In a malt mill, the owner turns this piece by hand to move the right end of a roller nearer to or farther from the drive roller. It sits in a 19 mm bore through a 12.7 mm plate; the datum is the bore's axis at the plate's outer face. The drive roller's axis lies 37.9 mm away, 29.1° forward of upright, and the moving roller's axis must travel from 37.1 to 38.7 mm from it, swinging over the top to the rear. The roller runs in a flanged bush (10 mm outside, 5.5 long, flange 15 × 1) whose face lies 13.35 mm inward, and its journal reaches up to 6.5 mm past that face. An M6 screw comes in level from the front, 6.35 mm deep in the plate, to lock the setting. A trapped stone can push with 2.8 kN. The owner must be able to read the position from outside. Yearly need: 3,000, lead-free.

The roller's end has to travel 1.6 mm, so the bush's seat is 0.8 mm off the barrel's axis and half a turn covers the range. The barrel is 18.94 mm, a running fit, and 12.35 long, which puts the bush's 1 mm flange at its 13.35 mm plane. The seat is 6.5 deep and leaves the journal 1 mm of room.

A groove 6.3 mm wide, with its floor at 15 mm diameter, runs under the lock screw. It starts about 60° anticlockwise from the eccentric, seen from the knob, and covers half a turn. Its round ends meet the slackened screw, so each gap occurs only once, and its sides keep the adjuster from falling out. At least 2.1 mm of steel remains between groove and bush.

I turn it from C45, which has no lead, and plate it with zinc. A 21 mm collar stops it on the plate, a 20 mm knob gives the fingers hold, and a 2 mm dot shows where the eccentric points.

The model, in CadQuery:

```python
"""Right adjuster. The barrel's inner end is at z = 0 and the knob above, so the plate's outer face is at z = 12.35; the bush's seat is offset toward +x."""

import cadquery as cq
from math import asin, cos, degrees, radians, sin

PLATE_T = 12.7
BOLT_X = 165.5 / 2
OUTSIDE_X = BOLT_X + PLATE_T / 2
ROLLER_D, ROLLER_L = 37, 151
UPPER_GAP, LEAST_GAP, OFFSET = 1.6, 0.1, 0.8  # the lower gap runs from 0.1 to 1.7
IDLER_GAP = 1
UPPER_Y = (ROLLER_D + UPPER_GAP) / 2
DRIVE_REACH, IDLER_REACH = ROLLER_D + LEAST_GAP + OFFSET, ROLLER_D + IDLER_GAP + OFFSET  # to the adjusters' axis
LOWER_Y = (DRIVE_REACH**2 - IDLER_REACH**2) / (4 * UPPER_Y)  # a little toward the drive roller, in place of a larger eccentric
END_FLOAT = 0.5
LOWER_JOURNAL_D = 8
EDGE = 0.5
LOWER_BUSH = (LOWER_JOURNAL_D, 10, 5.5, 15, 1)  # thin-walled, so that the lock screw can't crush the barrel round it
THRUST_X = (ROLLER_L + END_FLOAT) / 2  # the flanges stand proud of the plates and take the rollers' ends
KNOB_D, KNOB_L, KNOB_CHAMFER = 20, 17, 1  # knurled beyond the collar
COLLAR_D, COLLAR_L = 21, 8
BARREL_D, BARREL_PLAY = 19, 0.06
SEAT_DEPTH, SEAT_CHAMFER = 6.5, 0.8  # the chamfer clears the bend of the bush's flange
BARREL_L = OUTSIDE_X - THRUST_X - LOWER_BUSH[4]
GROOVE_D, GROOVE_W, GROOVE_END_R = 15, 6.3, 5  # its round ends stop the knob against the slackened lock screw
SWING, GROOVE_OVERRUN = 180, 1  # degrees from the least gap to the widest; the groove's cutter runs a little further
LEAST_LEAN = degrees(asin((UPPER_Y + LOWER_Y) / DRIVE_REACH))  # at the least gap the eccentric points so far forward of upright
GROOVE_FROM, GROOVE_ARC = 90 - LEAST_LEAN - GROOVE_OVERRUN, SWING + 2 * GROOVE_OVERRUN  # degrees from the eccentric
MARK_D, MARK_DEPTH, MARK_AT = 2, 0.4, 6.5  # a dot on the knob shows where its eccentric points
hand = 1


def groove_point(radius, part):
    """The point at this radius and this part of the groove's arc."""
    angle = radians(hand * (GROOVE_FROM + part * GROOVE_ARC))
    return radius * cos(angle), radius * sin(angle)


plug = (
    cq.Workplane("XY")
    .circle((BARREL_D - BARREL_PLAY) / 2)
    .extrude(BARREL_L)
    .faces("<Z")
    .edges()
    .chamfer(EDGE)
    .faces(">Z")
    .workplane()
    .circle(COLLAR_D / 2)
    .extrude(COLLAR_L)
    .faces(">Z")
    .workplane()
    .circle(KNOB_D / 2)
    .extrude(KNOB_L - COLLAR_L)
    .faces(">Z")
    .edges()
    .chamfer(KNOB_CHAMFER)
)

inner_r = GROOVE_D / 2
outer_r = inner_r + 2 * GROOVE_END_R
groove = (
    cq.Workplane("XY", origin=(0, 0, BARREL_L - PLATE_T / 2))
    .moveTo(*groove_point(inner_r, 0))
    .threePointArc(groove_point(inner_r, 0.5), groove_point(inner_r, 1))
    .tangentArcPoint(groove_point(outer_r, 1), relative=False)
    .threePointArc(groove_point(outer_r, 0.5), groove_point(outer_r, 0))
    .tangentArcPoint(groove_point(inner_r, 0), relative=False)
    .close()
    .extrude(GROOVE_W / 2, both=True)
)
seat = cq.Workplane("XY", origin=(OFFSET, 0, 0)).circle(LOWER_BUSH[1] / 2).extrude(SEAT_DEPTH)

result = (
    plug.cut(groove)
    .cut(seat)
    .faces("<Z")
    .edges(cq.selectors.RadiusNthSelector(0))
    .chamfer(SEAT_CHAMFER)
    .faces(">Z")
    .workplane(origin=(0, 0, 0))
    .center(MARK_AT, 0)
    .hole(MARK_D, MARK_DEPTH)
)
```
